- Joins the front leg of a folding A-frame to the rear leg. One plate lies on each side of the joint. 40,000 a year.
- Datum: the hinge axis, on the rear leg's centreline. An M8 bolt passes through it.
- An 8 mm locking pin passes through 46 mm further up the rear leg.
- Both legs are 38.1 mm square tube and lie in one plane. Their centrelines cross 54 mm above the datum at 64 degrees, and the front leg's mitred end butts on the rear leg's front face.
- The plate is fixed to the front leg. The rear leg must turn 64 degrees between the two plates with the pin out.
- Worst load: on a slippery floor the legs try to spread, which pulls about 1.7 kN per plate at the hinge bolt, square to the rear leg.
- Indoor use.

The plate has to hold two holes over one leg and give a good weld on the other, so it is a flat boot shape. I blank and pierce it in one stroke from 2.66 mm S235 strip, then weld it to the front leg and powder coat it with the frame.

The upright part is 32 mm wide, inside the rear leg's 38.1 mm. Both holes are 8.4 mm, with almost 12 mm of steel beside them. The tail follows the front leg for about 55 mm past its mitred end. It is 30 mm wide, so its long edges lie inside the leg's 38.1 mm and can be welded.

The bolt's pull bends the upright part where the tail begins, 27 mm above the hinge: 1,700 x 27 / 454 mm³ = about 100 MPa. The tail is worse off where it leaves the rear leg. Its middle lies 42 mm above the hinge there, and its section gives 2.66 x 30² / 6 = 399 mm³, so it bends at 1,700 x 42 / 399 = about 180 MPa. The pull itself adds 1,700 / (30 x 2.66) = about 21. That makes about 200 MPa, under 235 but with only some 15% in hand. Rounded corners leave nothing sharp near the user's hands.

CAD program (OpenSCAD, mm):

```openscad
// Hinge plate.

$fn = 96;

PLATE = 2.66;
PIN_HOLE = 8.4;
HINGE_AT = 918;
LOCK_AT = 964;
// x, y, corner radius
HINGE_PLATE = [[16, -17, 12], [16, 63, 10], [-11, 63, 10], [-74, 32, 5], [-61, 5, 5], [-16, 27, 6], [-16, -17, 12]];
// x, y, diameter
HINGE_HOLES = [[0, 0, PIN_HOLE], [0, LOCK_AT - HINGE_AT, PIN_HOLE]];
EPS = 0.01;

function xy(c) = [c[0], c[1]];
function unit(v) = v / norm(v);

// Arc of radius r that rounds corner p between its neighbours a and b.
function corner_arc(a, p, b, r) =
    let (
        u = unit(a - p),
        v = unit(b - p),
        angle = acos(u * v),
        centre = p + unit(u + v) * r / sin(angle / 2),
        start = p + u * r / tan(angle / 2) - centre,
        from = atan2(start[1], start[0]),
        sweep = sign(cross(p - a, b - p)) * (180 - angle),
        steps = ceil($fn * abs(sweep) / 360)
    )
    [for (i = [0 : steps]) centre + r * [cos(from + sweep * i / steps), sin(from + sweep * i / steps)]];

module rounded_polygon(corners) {
    n = len(corners);
    polygon([
        for (i = [0 : n - 1])
            each corner_arc(
                xy(corners[(i + n - 1) % n]),
                xy(corners[i]),
                xy(corners[(i + 1) % n]),
                corners[i][2]
            )
    ]);
}

difference() {
    linear_extrude(height = PLATE)
        rounded_polygon(HINGE_PLATE);

    for (h = HINGE_HOLES)
        translate([h[0], h[1], -EPS])
            cylinder(d = h[2], h = PLATE + 2 * EPS);
}
```
